- 4,000 a year are needed, four in each laboratory water bath.
- Each carries one plastic roller under a shaking carriage, and keeps it from sliding off.
- Datum: the inner face of the carriage's end plate. The plate is 1.5 mm thick and has a 4.5 mm hole on the axle's centre line, reachable from outside.
- The roller's hub is 10 mm long and 12.6 mm across at its faces. Its bore is 8.0 mm in the middle and 8.1 mm at the ends. It must turn freely.
- A wall stands 13.75 mm from the datum, on the roller's side.
- Load: up to 31 N across the axle, about 5.5 mm from the datum. The roller swings through about a quarter turn, 200 times a minute.
- It lies under water of up to 100 °C.

The roller needs a smooth journal, a stop at its free end and a firm seat on thin sheet. One turned piece of stainless 304 gives all three, and it needs no coating that the roller could wear off under water.

The journal is 7.75 mm in diameter, which leaves 0.25 mm of play in the 8 mm bore. It is 10.5 mm long, so the 10 mm hub keeps 0.5 mm of end play when the axle is clamped hard against the plate. A head 12 mm across and 2 mm thick overlaps the hub's face and holds the roller on. The whole axle is 12.5 mm long and clears the wall by 1.25 mm.

An M4 thread runs right through and takes an ordinary screw from outside, which clamps the axle. Bending is slight: 31 N x 5.5 mm = 171 N mm gives about 5 MPa at the chamfered end, 7.15 mm across.

The part in FreeCAD (millimetres):

```python
"""Axle."""

import FreeCAD as App
import Part
from FreeCAD import Vector

AXLE_D = 8
AXLE_L = 10.5


def turned(*profile):
    """A round piece from its (radius, z) outline."""
    points = [Vector(x, 0, z) for x, z in profile]
    outline = Part.makePolygon(points + points[:1])
    return Part.Face(outline).revolve(Vector(0, 0, 0), Vector(0, 0, 1), 360)


AXLE_HEAD, AXLE_HEAD_H, AXLE_PLAY = 12, 2, 0.25

r, head, end = (AXLE_D - AXLE_PLAY) / 2, AXLE_HEAD / 2, AXLE_L + AXLE_HEAD_H

result = turned((2, 0), (r - 0.3, 0), (r, 0.3), (r, AXLE_L), (head, AXLE_L), (head, end), (2, end))
Part.show(result)
```
